A humanoid robot's right arm hangs in a fork that rolls about x round a drum 71 mm across and 66 long; this rear part of the fork takes the roll drive's output and carries the arm's yaw output below. From the centre of the roll axis (x forward, y left, z up, mm), the roll flange ends at x = -35.5 and the yaw flange, facing up, at (0, -13, -70); each is 43 across, enters its seat by 1.5, and has six M4 threads and, midway between two of them, a 3 mm dowel on a 28 circle. The fork's front part joins at x = 0 with M3 threads at (y, z) = (19, -51) and (-42, -51), each in a 5 mm hollow dowel, and a snap cap of 55.75 with barbs to 56.7 closes the rear ear; either drive can put 50 N m into the part, a cable passes the yaw axis, and 400 are made a year.

The fork must open, or its drum could not get in. I part it at x = 0, but leave the whole plate for the yaw output on this rear piece. Pilot, dowel and all six screws then sit in one casting, and the arm can hang on it before the front goes on.

A356 is investment cast to the curved outside, with 2.5 mm walls round a hollow base. Under the screw heads both plates are 4 mm thick. With 50 N m of bending on the yaw plate, pivoting on the edge of the 43 mm seat, the furthest M4 takes about 0.5 kN.

The fork's root lies 37 mm from the axis, 1.5 clear of the drum. A 19 mm hole in the yaw plate passes the cable. The ear has a 56 mm well with an undercut groove for the cap's barbs. The joining screws' heads lie on this side, and the second dowel hole is reamed 0.03 wider.

The model, in build123d:

```python
"""Right shoulder yoke rear."""

import math
from collections import namedtuple
from dataclasses import dataclass
from functools import cache
from build123d import *

GAP = 1  # between links that turn on each other
PILOT = 1.5  # depth to which an output flange enters its link
BOND = 0.06  # play of a bonded seat
PIN_FIT = 0.02
SEAT_STOCK = 0.5
LEAD = 0.4  # lead-in chamfer
SEAM = 0.4  # between a cover and its neighbour
ARM_WALL = 2.5
HUB_WALL = 4  # under the heads of the output screws
CABLE_MOUTH = 19  # in the middle of each hub
FAR = 600  # beyond any piece
PITCH = {2.5: 0.45, 3: 0.5, 4: 0.7, 5: 0.8, 6: 1, 8: 1.25, 10: 1, 16: 1}  # ISO 261
CLEAR = {2.5: 2.9, 2.9: 3.4, 3: 3.4, 4: 4.5, 5: 5.5, 6: 6.6}  # ISO 273 medium
CAP_HEAD = {2.9: 5.5, 3: 5.5, 4: 7, 5: 8.5, 6: 10}  # ISO 4762
X, Y, Z = Vector(1, 0, 0), Vector(0, 1, 0), Vector(0, 0, 1)
SIDE_VIEW = Plane((0, 0, 0), (1, 0, 0), (0, -1, 0))  # sketches in x and z
RING_TO_SUN = 4  # in teeth
LIP = 1.5
WINDING_ROOM = 2.5
CARRIER_PLATE, PLANET_ROOM = 2, 1  # the room beside both stages' planets, all together
RING_FLANGE_THICK = 1.5
RING_WALL = 1
BALL_WIDTH = 5
SPRING_ROOM = 0.6
BOARD, BOARD_ROOM, LID = 1.6, 3.7, 1.2
LID_RIM = 5.5


@dataclass(frozen=True)
class Module:
    """One size of joint module. Its output face lies on z = 0 and its body below; the levels are depths under that face."""
    name: str
    dia: float
    length: float
    wall: float  # of the link that it is screwed to
    cross: tuple  # crossed roller bearing: bore, outside, width, inner ring
    cross_at: float
    flange: float
    spigot: float
    screw: float
    circle: float
    hub_screw: float
    hub_circle: float
    dowel: float
    tooth: float  # gear module
    sun: int  # teeth
    planet: int
    shift: float  # of the suns' profile
    faces: tuple  # width of the slow and of the fast stage
    peg: tuple  # of the planet carrier in the flange: diameter, length
    peg_circle: float
    ring: float
    ring_pin: tuple  # diameter, length
    pin_circle: float  # where the ring gear's radial pins end, which leaves it a rim of 1.2 tooth depths
    shield_wall: float
    stator: float
    stack: float
    rotor: float
    ball: tuple  # rotor bearing: bore, outside
    disc: tuple  # on the rotor shaft: its distance from the front bearing, thickness
    sleeve: tuple  # of the fast sun, in the shaft: diameter, length
    bridge: tuple  # of the transistors on the driver board: radius, width
    lead: tuple  # of a phase lead: radius of its pad, diameter
    lead_hole: float  # radius at which it passes the rear plate, behind the end winding
    amps: float  # in a phase, at the peak torque
    peak: float  # N m
    rpm: float  # of the motor

    nose = property(lambda m: PILOT + GAP + m.wall)
    cast_nose = property(lambda m: m.nose + SEAT_STOCK)
    lip_at = property(lambda m: m.nose + LIP)
    flanged = property(lambda m: m.cross_at < m.nose)  # the output bearing's own outer ring is spigot and lip
    nested = property(lambda m: m.ring < m.rotor_bore)  # the gear set lies inside the rotor
    gear_at = property(lambda m: m.cross_at + m.cross[2])
    ring_at = property(lambda m: m.gear_at + CARRIER_PLATE)
    shield_at = property(lambda m: m.ring_at + sum(m.faces) + LIP + PLANET_ROOM)
    stack_at = property(lambda m: (m.ring_at + RING_FLANGE_THICK if m.nested else m.shield_at + m.shield_wall) + WINDING_ROOM)
    plate_at = property(lambda m: m.stack_at + m.stack + WINDING_ROOM)
    board_at = property(lambda m: m.length - LID - BOARD_ROOM - BOARD)
    lid_at = property(lambda m: m.board_at + BOARD)
    front_ball_at = property(lambda m: m.shield_at + 1 + SPRING_ROOM)
    rear_ball_at = property(lambda m: m.plate_at - BALL_WIDTH)
    shoulder = property(lambda m: m.cross[1] - 4)  # the housing's bore behind the output bearing
    ledge = property(lambda m: m.stator - 1)  # and before the stator
    shield = property(lambda m: m.ring - 2 * RING_WALL if m.nested else m.ledge)
    plate = property(lambda m: m.dia - 4)
    rotor_bore = property(lambda m: m.rotor - 7)
    lid_circle = property(lambda m: m.plate - LID_RIM - 0.5)
    sun_circle = property(lambda m: m.tooth * m.sun)
    ring_circle = property(lambda m: m.sun_circle * RING_TO_SUN)
    planet_circle = property(lambda m: m.ring_circle - m.tooth * m.planet)


SMALL = Module("Small", dia=62, length=60, wall=3, cross=(35, 51, 8, 42), cross_at=4, flange=43, spigot=48, screw=3, circle=56.5, hub_screw=4, hub_circle=28, dowel=3,
               tooth=0.5, sun=24, planet=36, shift=0.5, faces=(5, 2), peg=(6, 3), peg_circle=26, ring=55, ring_pin=(4, 5), pin_circle=52, shield_wall=1,
               stator=56, stack=20, rotor=44, ball=(12, 21), disc=(1, 7), sleeve=(10, 14), bridge=(17.2, 4), lead=(20.9, 1.7), lead_hole=22.3, amps=32, peak=50, rpm=8400)


def oblong(u0, u1, v0, v1, radius):
    return [(u0, v0, radius), (u1, v0, radius), (u1, v1, radius), (u0, v1, radius)]


ARM_YAW_AT = Vector(0, 13, -70)
Idler = namedtuple("Idler", "name bore outside width race groove")  # the ball bearing in the idle ear, and (radius, depth) along the cable's groove beside it
ARM_IDLER = Idler("Arm", 30, 37, 4, 32.2, ((20.5, 8), (30, 8), (38, 6)))
Fork = namedtuple("Fork", "module idler half ear barrel cap")  # half the gap, half the width over the ears, barrel's and cap's diameter
ARM_FORK = Fork(SMALL, ARM_IDLER, 34, 46, 71, 56)
IDLER_FLOAT = 0.5  # room behind an idler's outer ring, which takes up the links' tolerances
GROOVE_WIDTH = 8
GROOVE_DEPTH = 5.5
BARB = 0.35
BARB_GROOVE = 1.5
Tie = namedtuple("Tie", "at seat d dowelled", defaults=(3, False))
HOLLOW_DOWEL, HOLLOW_DOWEL_LENGTH, DOWELLED_EXTRA = {3: 5, 4: 6}, 5, 4  # outside for each thread; its screw is so much longer
DOWEL_PLAY = 0.03  # of a second dowel or a pivot between a link's halves, in its reamed seat
DOWELS_FAR, SLOT_RUN, SLOT_PLAY = 100, 0.4, 0.04  # further from the first, it stands in a slot: its straight length, and the play across it
YOKE_ROWS = ((-73, -38, 38, -25, 51, 2), (-58, -38.5, 38.5, -26, 51, 2.1), (-40, -43, 43, -32, 47, 3.2), (-20, -45.5, 45.5, -37, 41, 5))
YOKE_TIES = [Tie((0, y, -51), 10, 3, True) for y in (-19, 42)]
ARM_EAR, ARM_CROTCH = 39, 37
Cut = namedtuple("Cut", "kind at way d depth along", defaults=(Vector(),))  # a machined round feature: its mouth, its way into the piece, and a slot's straight length
Casting = namedtuple("Casting", "body room recesses parting")  # outer body, what the core forms, what the cavity forms, parting plane


def block(x0, x1, y0, y1, z0, z1):
    return Solid.make_box(abs(x1 - x0), abs(y1 - y0), abs(z1 - z0), Plane((min(x0, x1), min(y0, y1), min(z0, z1))))


def post(d, at, way, length, draft=0):
    plane = Plane(Vector(at), z_dir=way)
    return Solid.make_cone(d / 2, d / 2 + length * math.tan(math.radians(draft)), length, plane) if draft else Solid.make_cylinder(d / 2, length, plane)


def ring_of(circle, turns):
    return [Vector(circle / 2 * math.cos(math.radians(t)), circle / 2 * math.sin(math.radians(t))) for t in turns]


def outline(corners):
    """A face through corners (u, v) or (u, v, radius)."""
    face = Face(Wire.make_polygon([c[:2] for c in corners]))
    for u, v, radius in (c for c in corners if len(c) > 2):
        face = face.fillet_2d(radius, [face.vertices().sort_by_distance((u, v, 0))[0]])
    return face


def prism(plane, corners, length, draft):
    """With draft it grows by that angle on its way."""
    face = outline(corners)
    if not draft:
        return Solid.extrude(plane * face, plane.z_dir * length)
    grown = inset(corners, -abs(length) * math.tan(math.radians(draft)))
    return Solid.make_loft([plane * face.outer_wire(), plane.offset(length) * outline(grown).outer_wire()], ruled=True)


def along_y(corners, y0, y1, draft=0):
    return prism(SIDE_VIEW.offset(-y0), corners, y0 - y1, draft)


def along_z(corners, z0, z1, draft=0):
    return prism(Plane.XY.offset(z0), corners, z1 - z0, draft)


def inset(corners, by):
    """The outline drawn in by so much."""
    points = [Vector(*c[:2]) for c in corners]
    hand, moved = math.copysign(1, sum(a.cross(b).Z for a, b in zip(points, points[1:] + points[:1]))), []
    for k, (corner, p) in enumerate(zip(corners, points)):
        a, b = (p - points[k - 1]).normalized(), (points[(k + 1) % len(points)] - p).normalized()
        q = p - (a + b).cross(Z) * (hand * by / (1 + a.dot(b)))
        moved.append((q.X, q.Y, *corner[2:]))
    return moved


def chamfered(profile):
    """Points (radius, z) of a closed profile given as (diameter, z) or (diameter, z, chamfer)."""
    corners, points = [Vector(p[0] / 2, p[1]) for p in profile], []
    for k, (given, here) in enumerate(zip(profile, corners)):
        neighbours = corners[k - 1], corners[(k + 1) % len(corners)]
        points += [here + (n - here).normalized() * given[2] for n in neighbours] if len(given) > 2 else [here]
    return [(p.X, p.Y) for p in points]


def half_section(profile):
    """The sketch that is revolved about z."""
    return Face(Wire.make_polygon([(r, 0, z) for r, z in chamfered(profile)]))


def revolved(profile):
    return Solid.revolve(half_section(profile), 360, Axis.Z)


def tap_drill_depth(cut):
    return cut.depth + 1.6 * PITCH[cut.d]


def cutters(cuts):
    """What the tools take away. drill: a through hole; flat: a counterbore; pocket: a milled round; seat: the same with a lead-in;
    floor: a faced round; back: the same behind a wall; groove: an undercut at a pocket's floor; journal: a round left standing; ream: a dowel hole; slot: an oblong one;
    tap: a blind thread; thread: a through thread; sink: a 90 degree countersink."""
    solids = []
    for cut in cuts:
        d, depth = cut.d, cut.depth
        if cut.kind == "slot":
            a, r = cut.along.length / 2, (d + SLOT_PLAY) / 2
            solids.append(frame(cut.at, cut.way, cut.along) * joined(block(-a, a, -r, r, 0, depth), *(post(2 * r, X * end, Z, depth) for end in (a, -a))))
            continue
        if cut.kind == "tap":
            core, end = d - PITCH[d], tap_drill_depth(cut)
            side = [(d, 0), (d, depth), (core, depth), (core, end), (0, end + 0.3 * core)]
        elif cut.kind == "ream":
            side = [(d, 0), (d, depth), (d - 0.2, depth), (d - 0.2, depth + 0.6), (0, depth + 0.6 + 0.3 * (d - 0.2))]
        elif cut.kind == "sink":
            side = [(d, -depth), (d, 0), (0, d / 2)]
        elif cut.kind == "seat":
            side = [(d + 2 * LEAD, 0), (d, LEAD), (d, depth), (0, depth)]
        elif cut.kind == "journal":
            side = [(d - 2 * LEAD, 0), (d, LEAD), (d, depth), (d + 6, depth), (d + 6, -1), (0, -1)]
        else:
            side = [(d, 0), (d, depth), (0, depth)]
        solids.append(Plane(Vector(cut.at), z_dir=cut.way) * revolved([(0, side[0][1]), *side]))
    return solids


def tapped(d, at, way, engaged):
    """A blind thread for a screw that enters so far."""
    return Cut("tap", at, way, d, round(engaged + 1.6 * PITCH[d], 1))


def point_in(place, point):
    return (place * Pos(Vector(point))).position


def way_in(place, way):
    return point_in(place, way) - place.position


def placed(place, cuts):
    return [c._replace(at=point_in(place, c.at), way=way_in(place, c.way), along=way_in(place, c.along)) for c in cuts]


def frame(at, z_dir, x_dir=None):
    return Location(Plane(origin=Vector(at), x_dir=x_dir, z_dir=z_dir))


def fair(rows, count):
    """So many rows at even steps, on curves that pass through the given rows and never overshoot them."""
    steps = [math.hypot(b[0] - a[0], max(abs(v - u) for u, v in zip(a[1:], b[1:]))) for a, b in zip(rows, rows[1:])]
    rates = [[(v - u) / h for u, v in zip(a, b)] for a, b, h in zip(rows, rows[1:], steps)]
    slopes = [rates[0], *([2 * p * q / (p + q) if p * q > 0 else 0 for p, q in zip(a, b)] for a, b in zip(rates, rates[1:])), rates[-1]]
    out = []
    for i in range(count):
        s, k = i * sum(steps) / (count - 1), 0
        while k < len(steps) - 1 and s > steps[k]:
            s, k = s - steps[k], k + 1
        t, h = s / steps[k], steps[k]
        out.append([(1 + 2 * t) * (1 - t) ** 2 * a + t * (1 - t) ** 2 * h * p + t * t * (3 - 2 * t) * b + t * t * (t - 1) * h * q
                    for a, b, p, q in zip(rows[k], rows[k + 1], slopes[k], slopes[k + 1])])
    return out


def lofted(rings, wall):
    """A smooth solid through level rings of points, drawn in by wall."""
    wires = []
    for k, ring in enumerate(rings):
        below, above, points = rings[max(k - 1, 0)], rings[min(k + 1, len(rings) - 1)], []
        for i, p in enumerate(ring):
            out = (ring[(i + 1) % len(ring)] - ring[i - 1]).cross(Z).normalized()
            rise = above[i] - below[i]
            points.append(p - out * wall * min(math.hypot(1, rise.dot(out) / rise.Z), 4))
        wires.append(Wire([Edge.make_spline(points, periodic=True, parameters=list(range(len(points) + 1)))]))
    return Solid.make_loft(wires)


@cache
def skin(rows, wall=0, count=20):
    """A limb through rows (z, x0, x1, y0, y1, n); n is how full the section is: 2 an ellipse, 6 nearly square."""
    rings, ways = [], ring_of(2, (135 + 360 * k / 28 for k in range(28)))
    for z, x0, x1, y0, y1, n in fair(rows, count):
        reach = [(abs(w.X) ** n + abs(w.Y) ** n) ** (-1 / n) for w in ways]
        rings.append([Vector((x0 + x1 + (x1 - x0) * w.X * r) / 2, (y0 + y1 + (y1 - y0) * w.Y * r) / 2, z) for w, r in zip(ways, reach)])
    return lofted(rings, wall)


def ear_rows(z, x, radius, half, way, about="y", n=6):
    """Rows that round a fork off about its axis at (x, z), going up (way 1) or down (-1)."""
    rows = []
    for turn in (0, 18, 36, 52, 66, 78):
        s, c = math.sin(math.radians(turn)), math.cos(math.radians(turn))
        across, along = radius * c, half * (1 - s ** n) ** (1 / n)
        dx, dy = (across, along) if about == "y" else (along, across)
        rows.append((z + way * radius * s, x - dx, x + dx, -dy, dy, n - (n - 3.4) * s * s))
    return tuple(rows)


def beyond(plane, stock=0):
    """All that lies on the plane's positive side, and stock more."""
    return Solid.make_box(2 * FAR, 2 * FAR, FAR, Plane(plane.from_local_coords((-FAR, -FAR, -stock)), plane.x_dir, plane.z_dir))


def whole(shapes):
    """The result of a boolean as one shape."""
    solids = shapes.solids()
    return solids[0] if len(solids) == 1 else Compound(solids)


def common(a, b):
    return whole(a.intersect(b))


def less(a, *others):
    return whole(a.cut(*others))


def joined(a, *others):
    return whole(a.fuse(*others))


def shell_of(casting, cuts=()):
    """A cast or moulded shell: its outer body, hollowed, recessed and machined."""
    with BuildPart() as shell:
        add(casting.body)
        for room in casting.room:
            add(room, mode=Mode.SUBTRACT)
        if casting.recesses:
            add(casting.recesses, mode=Mode.SUBTRACT)
        if cuts:
            add(cutters(cuts), mode=Mode.SUBTRACT)
    return shell.part


HUB_TURNS = range(30, 360, 60)
DOWEL_TURN = 180


def hub_cuts(m, place, dowel=True, mouth=True, wall=HUB_WALL):
    """Pilot, cable mouth, screw holes and dowel hole for an output flange."""
    return placed(place, [Cut("seat", -Z * PILOT, Z, m.flange, PILOT), *[Cut("pocket", Vector(), Z, CABLE_MOUTH, wall + 0.6)] * mouth,
                          *(Cut("drill", p, Z, CLEAR[m.hub_screw], wall + 0.6) for p in ring_of(m.hub_circle, HUB_TURNS)),
                          *(Cut("ream", p, Z, m.dowel, wall + 0.6) for p in ring_of(m.hub_circle, [DOWEL_TURN] * dowel))])


def parting_at(at, way):
    return Plane(Vector(at), z_dir=way)


def half_of(body, room, parting, stock, recesses=(), tongue=None, notch=None):
    """The casting on one side of a parting, with stock on its rim. A tongue reaches across into the other half's notch."""
    side = beyond(parting, stock)
    side = joined(side, tongue) if tongue else less(side, notch) if notch else side
    return Casting(common(body, side), list(room), list(recesses), parting)


def tie_posts(ties, out):
    """Bosses across the parting, thicker round the heads, which lie toward out."""
    return [frame(at, out) * revolved([(0, -150), (2.3 * d, -150), (2.3 * d, seat - 4), (CAP_HEAD[d] + 3.6, seat - 2), (CAP_HEAD[d] + 3.6, 150), (0, 150)]) for at, seat, d, dowelled in ties]


def tie_depth(tie):
    """How far its screw passes the parting."""
    return 2 * tie.d + DOWELLED_EXTRA * tie.dowelled


def tie_cuts(ties, out, heads, reach=24):
    """The dowels are tight in the tapped half; the other half slides on, and its second seat takes up their distance."""
    seats = [Cut("ream", Vector(tie.at), out if heads else -out, HOLLOW_DOWEL[tie.d] - PIN_FIT * (not heads), HOLLOW_DOWEL_LENGTH / 2 + 0.2) for tie in ties if tie.dowelled]
    if heads:
        if seats:
            span = seats[1].at - seats[0].at
            seats[1] = seats[1]._replace(kind="slot", along=span.normalized() * SLOT_RUN) if span.length > DOWELS_FAR else seats[1]._replace(d=seats[1].d + DOWEL_PLAY)
        return seats + [cut for at, seat, d, dowelled in ties for cut in (Cut("drill", Vector(at), out, CLEAR[d], seat), Cut("flat", Vector(at) + out * (seat + reach), -out, CAP_HEAD[d] + 0.6, reach))]
    return seats + [tapped(tie.d, Vector(tie.at), -out, tie_depth(tie)) for tie in ties]


def output_of(fork, place, clock=0):
    """Where the module lies in a fork. A fork's z points to its driven ear, and its x to the ears' root."""
    return place * Pos(0, 0, fork.half + PILOT) * Rot(0, 0, clock)


def cap_floor(fork):
    return fork.half + max(PILOT + HUB_WALL, fork.idler.width)


def cap_well(fork, place, driven):
    out = Z if driven else -Z
    return place * post(fork.cap - 1.5, out * (cap_floor(fork) + 0.5), out, 30)


def ear_room(fork, place, length):
    """The idle ear's cable way: through the bearing, then along a groove on the ear's inner face."""
    side, (start, deepest) = -fork.half, fork.idler.groove[0]
    groove = [(start, side + 1), *((radius, side - depth) for radius, depth in fork.idler.groove), (length, side - GROOVE_DEPTH), (length, side + 1)]
    return [place * post(fork.idler.outside - 2.5, Z * (side + 1), -Z, deepest), place * along_y(groove, -GROOVE_WIDTH / 2, GROOVE_WIDTH / 2),
            place * block(fork.barrel / 2, length, -GROOVE_WIDTH / 2, GROOVE_WIDTH / 2, side, 8)]


def ear_cuts(fork, place, driven):
    out = Z if driven else -Z
    well = placed(place, [Cut("pocket", out * (fork.ear + 6), -out, fork.cap, fork.ear + 6 - cap_floor(fork)),
                          Cut("groove", out * (cap_floor(fork) + BARB_GROOVE), -out, fork.cap + 4 * BARB, BARB_GROOVE)])
    if not driven:
        return well + placed(place, [Cut("seat", -Z * fork.half, -Z, fork.idler.outside + BOND, fork.idler.width + IDLER_FLOAT)])
    m, step_down = fork.module, cap_floor(fork) - fork.half - PILOT - HUB_WALL
    heads = [Cut("pocket", Z * cap_floor(fork), -Z, m.hub_circle + CAP_HEAD[m.hub_screw] + 1.5, step_down)] * (step_down > 0)
    return well + placed(place, heads) + hub_cuts(m, output_of(fork, place))


YOKE_FORK, YOKE_HUB = frame((0, 0, 0), -X, -Z), frame(ARM_YAW_AT, Z, Y)


@cache
def yoke_body():
    rows, base = YOKE_ROWS + ear_rows(0, 0, ARM_EAR, ARM_FORK.ear, 1, "x"), ARM_YAW_AT.Z
    hollow = less(common(skin(YOKE_ROWS, ARM_WALL, 8), block(-FAR, FAR, -FAR, FAR, base + HUB_WALL, -ARM_CROTCH - ARM_WALL)), *tie_posts(YOKE_TIES, -X))
    slot = joined(along_y([(-ARM_FORK.half, 60), (-ARM_FORK.half, -ARM_CROTCH, 2), (ARM_FORK.half, -ARM_CROTCH, 2), (ARM_FORK.half, 60)], -60, 70),
                  along_z(oblong(-21, 21, ARM_YAW_AT.Y - 18, ARM_YAW_AT.Y + 18, 6), -ARM_CROTCH - 5, -ARM_CROTCH + 1), *ear_room(ARM_FORK, YOKE_FORK, ARM_CROTCH + 6))
    return common(skin(rows), beyond(Plane.XY.offset(base - PILOT))), [hollow, slot]


def yoke_casting(driven, stock=0):
    """The fork on the roll output; the rear half has the whole plate for the yaw output."""
    plate = parting_at(ARM_YAW_AT + Z * HUB_WALL, -Z)
    return half_of(*yoke_body(), parting_at((0, 0, 0), -X if driven else X), stock, [cap_well(ARM_FORK, YOKE_FORK, driven)],
                   **({"tongue": beyond(plate)} if driven else {"notch": beyond(plate, SEAM)}))


def yoke_cuts(driven):
    return ear_cuts(ARM_FORK, YOKE_FORK, driven) + tie_cuts(YOKE_TIES, -X, driven) + hub_cuts(SMALL, YOKE_HUB) * driven


@cache
def make_left_shoulder_yoke_rear():
    return shell_of(yoke_casting(driven=True), yoke_cuts(driven=True))


piece = make_left_shoulder_yoke_rear()

with BuildPart() as mirrored:
    add(piece)
    mirror(about=Plane.XZ, mode=Mode.REPLACE)

result = mirrored.part
```
